One part at the tail of a small quadcopter has to hold all its radio gear through crashes, without glue. Datum: middle of the craft on its belly, x right, y forward, z up, mm.

- It sits on two 3.5 mm round posts at (±10, -48.4), z 3 to 28. Ahead, keep behind y -26. A flat deck closes the top at z 28.
- Video antenna: points back and 40° up. Its stem is 3.5 across and 12 long; its plug, 3.15 over corners, must go through first.
- Two antenna tubes, 3 outside and 1.8 inside, spread left and right, 35° back from sideways and 30° up.
- Receiver: 3.5 x 15 x 10, lead at its front; its two thin wires go up the tubes.
- Two 2.2 mm battery leads rise at (±2.5, -41.8). A 2.5 x 0.9 cable tie must take any pull on them.

3,000 a year.

Holding without glue, and giving way in a crash, both point to a soft material that grips by its own stretch. I mould it in TPE of 95 Shore A; at 3,000 a year a mould beats printing. Every grip is 0.2 mm undersize: 3.3 mm bores on the posts, 3.3 for the video stem, 2.8 for the tubes and a 3.3 mm wide bay for the receiver. The video bore still passes the 3.15 mm plug.

A 3.2 mm web joins two 6.4 mm sleeves that run the full 25 mm of the posts, so the part cannot tip. Each tube stops on a step where its bore narrows to 1.8 mm for the wire. The bay has a slot in front for the lead and a window in its floor for the antenna wires; the deck shuts it. A lug reaches forward to the battery leads, with a notch on each side for the tie.

The three slanted bores and the two level 2 mm wire holes through the web need loose pins in the mould, five in all, loaded by hand.

CAD program (build123d, mm):

```python
"""Tail mount."""

import math
from build123d import *

PLATE_T = 3
STANDOFF_D, STANDOFF_L = 3.5, 25
TOP_Z = PLATE_T + STANDOFF_L
STANDOFF_ROWS = [(12, 58.4), (10.7, 29), (10.7, -24.2), (10, -48.4)]
POWER_PAD_X = 2.5
RECEIVER_SIZE = (3.5, 15, 10)  # it stands on edge
TIE_W = 2.5
TIE_T = 0.9
GRIP = 0.2  # the soft mount's bores and bay are this much smaller than what they hold
MOUNT_FRONT, MOUNT_WEB, SLEEVE_D = -45.2, 3.2, 6.4
AERIAL_ROOT, AERIAL_RISE, AERIAL_BOSS = (0, MOUNT_FRONT, 15.5), 40, (7, 14, 1.5)  # boss: diameter, length, crown
AERIAL_STEM = (3.5, 1.5, 13.5)  # diameter, from, to: the mount grips this, and its bore passes the U.FL plug
AERIAL_BORE = AERIAL_STEM[0] - GRIP
WHIP_ROOT, WHIP_SWEEP, WHIP_RISE = (7.5, -51.6, 15.5), 35, 30
WHIP_D = 3
WHIP_BORE = 1.8
WHIP_SOCKET = (5.4, 6, 5)
WHIP_WIRE_HOLE, WHIP_WIRE_BEND = 2, 3
BAY_X, BAY_WALL, BAY_SLOT, BAY_WINDOW = -8.3, 1.2, 1.6, 4  # the receiver's bay, shut by the top plate
RECEIVER_Y, RECEIVER_Z = MOUNT_FRONT + BAY_WALL + RECEIVER_SIZE[1] / 2, TOP_Z - RECEIVER_SIZE[2] - 0.2
XT30_Y = -41.8
POWER_WIRE_D = 2.2
RELIEF_Z, RELIEF_PLAY = 25.8, 0.3  # a tie holds the battery leads to a lug on the tail mount
RELIEF_HALF_W, RELIEF_FACE = POWER_PAD_X + POWER_WIRE_D / 2, XT30_Y - POWER_WIRE_D / 2
UP = (Align.CENTER, Align.CENTER, Align.MIN)
DOWN = (Align.CENTER, Align.CENTER, Align.MAX)


def outline(corners):
    """The face within a closed run of corners (x, y, radius)."""
    spots, runs = [Vector(x, y) for x, y, _ in corners], []
    for k, (spot, corner) in enumerate(zip(spots, corners)):
        back, on = (spots[k - 1] - spot).normalized(), (spots[(k + 1) % len(spots)] - spot).normalized()
        half, r = math.radians(back.get_angle(on)) / 2, corner[2]
        if r:
            reach = r / math.tan(half)
            runs.append((spot + back * reach, spot + (back + on).normalized() * (r / math.sin(half) - r), spot + on * reach))
        elif half < math.pi / 2 - 1e-6:
            runs.append((spot,))
    edges = []
    for run, following in zip(runs, runs[1:] + runs[:1]):
        if len(run) == 3:
            edges.append(Edge.make_three_point_arc(*run))
        if (following[0] - run[-1]).length > 1e-6:
            edges.append(Edge.make_line(run[-1], following[0]))
    face = Face(Wire(edges))
    return face if face.normal_at().Z > 0 else -face


def flipped(corners, sx=-1, sy=1):
    return [(sx * x, sy * y, r) for x, y, r in corners]


def both_sides(half):
    """A right half, from the centre line to the centre line, closed by its mirror image."""
    return half + flipped(half[-2:0:-1])


def pairs(spots):
    return [(side * x, y) for x, y in spots for side in (1, -1)]


def aimed(root, sweep, rise):
    """A place whose z axis points sweep degrees from +x toward the tail and rise degrees up."""
    return Pos(*root) * Rot(0, 0, -sweep) * Rot(0, 90 - rise, 0)


AERIAL = aimed(AERIAL_ROOT, 90, AERIAL_RISE)
WHIPS = [aimed((side * WHIP_ROOT[0], *WHIP_ROOT[1:]), 90 - side * (90 - WHIP_SWEEP), WHIP_RISE) for side in (1, -1)]
WIRE_WAYS = [Pos((whip * Pos(0, 0, -WHIP_WIRE_BEND)).position) * Rot(-90, 0, 0) * Pos(0, 0, -WHIP_WIRE_HOLE / 2) for whip in WHIPS]

x, y = STANDOFF_ROWS[-1]
back, front = MOUNT_FRONT - MOUNT_WEB, MOUNT_FRONT
thick, long, _ = RECEIVER_SIZE
with BuildPart() as mount:
    # Antenna bosses
    with Locations(AERIAL * Pos(0, 0, -3)):
        Cylinder(AERIAL_BOSS[0] / 2, AERIAL_BOSS[1] + 3, align=UP)
    fillet(mount.edges().filter_by(GeomType.CIRCLE).sort_by(Axis.Z)[-1], AERIAL_BOSS[2])
    with Locations(*[whip * Pos(0, 0, -WHIP_SOCKET[2]) for whip in WHIPS]):
        Cylinder(WHIP_SOCKET[0] / 2, WHIP_SOCKET[1] + WHIP_SOCKET[2], align=UP)
    split(bisect_by=Plane.XZ.offset(1 - front), keep=Keep.TOP)
    # Web and sleeves
    with BuildSketch(Plane.XY.offset(PLATE_T)):
        add(outline(both_sides([(0, front, 0), (x, front, 0), (x, y - 2.8, 0), (x - 5.5, back, 3), (0, back, 0)])))
        with Locations((x, y), (-x, y)):
            Circle(SLEEVE_D / 2)
    extrude(amount=STANDOFF_L)
    # Lug for the battery leads, between two notches for the tie
    with BuildSketch(Plane.YZ):
        low = RELIEF_Z - TIE_W
        add(outline([(front, low - (RELIEF_FACE - front), 0), (RELIEF_FACE, low, 0), (RELIEF_FACE, TOP_Z, 0), (front, TOP_Z, 0)]))
    extrude(amount=RELIEF_HALF_W, both=True)
    with BuildSketch(Plane.XY.offset(TOP_Z)):
        with Locations(*pairs([(RELIEF_HALF_W + (TIE_T + RELIEF_PLAY) / 2, back)])):
            Rectangle(TIE_T + RELIEF_PLAY, 3 * MOUNT_WEB)
    extrude(amount=RELIEF_Z - TIE_W / 2 - RELIEF_PLAY - TOP_Z, mode=Mode.SUBTRACT)
    # Receiver's bay: a slot in front for its lead, a window in the floor for its antenna wires
    with BuildSketch(Plane.XY.offset(TOP_Z)):
        with Locations((BAY_X, RECEIVER_Y - BAY_WALL / 2)):
            RectangleRounded(thick - GRIP + 2 * BAY_WALL, long + 3 * BAY_WALL, 1)
    extrude(amount=RECEIVER_Z - BAY_WALL - TOP_Z)
    with Locations((BAY_X, RECEIVER_Y, RECEIVER_Z)):
        Box(thick - GRIP, long, STANDOFF_L, align=UP, mode=Mode.SUBTRACT)
        Box(BAY_SLOT, long, STANDOFF_L, align=(Align.CENTER, Align.MIN, Align.MIN), mode=Mode.SUBTRACT)
        with Locations((0, BAY_WINDOW - long / 2)):
            Box(thick - GRIP, BAY_WINDOW, BAY_WALL, align=DOWN, mode=Mode.SUBTRACT)
    # Bores
    with Locations((x, y, PLATE_T), (-x, y, PLATE_T)):
        Cylinder((STANDOFF_D - GRIP) / 2, STANDOFF_L, align=UP, mode=Mode.SUBTRACT)
    with Locations(AERIAL):
        Cylinder(AERIAL_BORE / 2, 2 * AERIAL_BOSS[1] + 2, mode=Mode.SUBTRACT)
    with Locations(*WHIPS):
        Cylinder((WHIP_D - GRIP) / 2, WHIP_SOCKET[1] + 1, align=UP, mode=Mode.SUBTRACT)
        Cylinder(WHIP_BORE / 2, WHIP_WIRE_BEND, align=DOWN, mode=Mode.SUBTRACT)
    with Locations(*WIRE_WAYS):  # for the receiver's antenna wires
        Cylinder(WHIP_WIRE_HOLE / 2, 8, align=UP, mode=Mode.SUBTRACT)

result = mount.part
```
